Inside a steel bracket on a spring rider, a U-bolt's two nuts pull on the bracket's floor, and this piece spreads their pull out to the bracket's side walls. The datum is the point midway between the U-bolt's M10 legs, which stand 30 mm apart. Across that line, the walls are 71 mm apart, with inside bends of 8 mm radius. Along it, the 5 mm floor reaches 25 mm one way and 35 mm the other. The floor's own holes are 13 mm across, and the nuts have 20 mm washers. The U-bolt pulls with up to 1,400 N. The bracket is open to the rain. With two on each rider, 400 are needed a year.

Two nuts close to the middle of a thin floor would bend it, so a stiff plate carries their pull towards the walls. The floor is flat for 71 - 2 x 8 = 55 mm, and a 54 mm square just fits between the bends.

I take 8 mm mild steel. Held at its edges and pulled along its middle by 1,400 N, the plate sees 1,400 x 54 / 4 = 19 Nm. Two 11 mm holes leave 32 mm of width there, which gives 55 MPa even without the floor's help.

The holes fit M10 more closely than the floor's 13 mm ones, so the washers bear on a nearly full ring of steel. The plate is the same either way up and either way round.

Laser cutting gives the outline with 3 mm corners. The plate is then tumbled to take off the burrs, and powder coated.

CAD program (CadQuery, mm):

```python
"""Clamp plate."""

import cadquery as cq

M10_HOLE = 11
CLAMP_PLATE_W = 54  # square
U_SPAN = 30
STEEL_T = 8
CORNER_R = 3
U_HOLES = [(side * U_SPAN / 2, 0) for side in (-1, 1)]

# Lies in the bracket under the nuts, and takes the U-bolt's pull out to the side walls
plate = (
    cq.Workplane("XY")
    .rect(CLAMP_PLATE_W, CLAMP_PLATE_W)
    .extrude(STEEL_T)
    .edges("|Z")
    .fillet(CORNER_R)
    .faces(">Z")
    .workplane(origin=(0, 0, STEEL_T))
    .pushPoints(U_HOLES)
    .hole(M10_HOLE)
)

result = plate
```
